- Contact piece for the two middle fingers of each pole in a four-pole breaker, 24,000 a year. It must make first and break last, so that the arc burns here and spares the main contacts.
- Datum: the finger's pivot, contacts closed; y forward, z up.
- Finger: copper, 6 mm thick, with a flat rear face at y −13 from below the pivot to z 46. The next finger moves separately, 2.2 mm away.
- Fixed main contact: face at y −16, z 11 to 27.
- Fixed arcing contact on the arc runner: face at y −16.5, z 36 to 44.
- A spring presses the finger rearward at z 19 with 39 N. As the pole opens, the finger rocks up to 7.5° and its upper end swings toward the runner.
- Current: 320 A continuously (3200 A over ten fingers); the arc of faults up to 80 kA.

One piece has to touch two fixed contacts in turn. It is a plain block 31 mm long, from z 13 to z 44. Its lower 14 mm lies on the main contact while the pole is closed. Its upper end faces the runner's contact across 0.5 mm.

When the pole opens, the finger rocks, that gap closes and the load moves to the upper end. The last parting, and so the arc, happens there, away from the main contact.

Tungsten-copper withstands the arc: the tungsten skeleton stays solid while the copper conducts. The two metals don't alloy in a melt, so the block is pressed from powder and sintered. With flat faces and one thickness it leaves the press in its final shape.

It is 3 mm thick, which fills the space between finger and main contact, and 6 mm wide like the finger, so it can't catch the neighbouring one. It is brazed on, as a screw head would stand in the contact face.

CAD program (CadQuery, mm):

```python
"""Arcing tip. As the pole opens, it rocks off the fixed tip onto the runner's, and draws the arc there once the main tips have parted.

Drawn with the finger's pivot at y 141, z 192.
"""

import cadquery as cq

UPPER_Z = 211
TIP_Y = 122
TIP_T = 3
FINGER_T = 6
TIP_H = 12
TOE_Z = (228, 236)

top = TOE_Z[1]
bottom = UPPER_Z - TIP_H / 2

tip = cq.Workplane("XY", origin=(0, TIP_Y + TIP_T, bottom)).box(
    FINGER_T, TIP_T, top - bottom, centered=(True, False, False)
)

result = tip
```
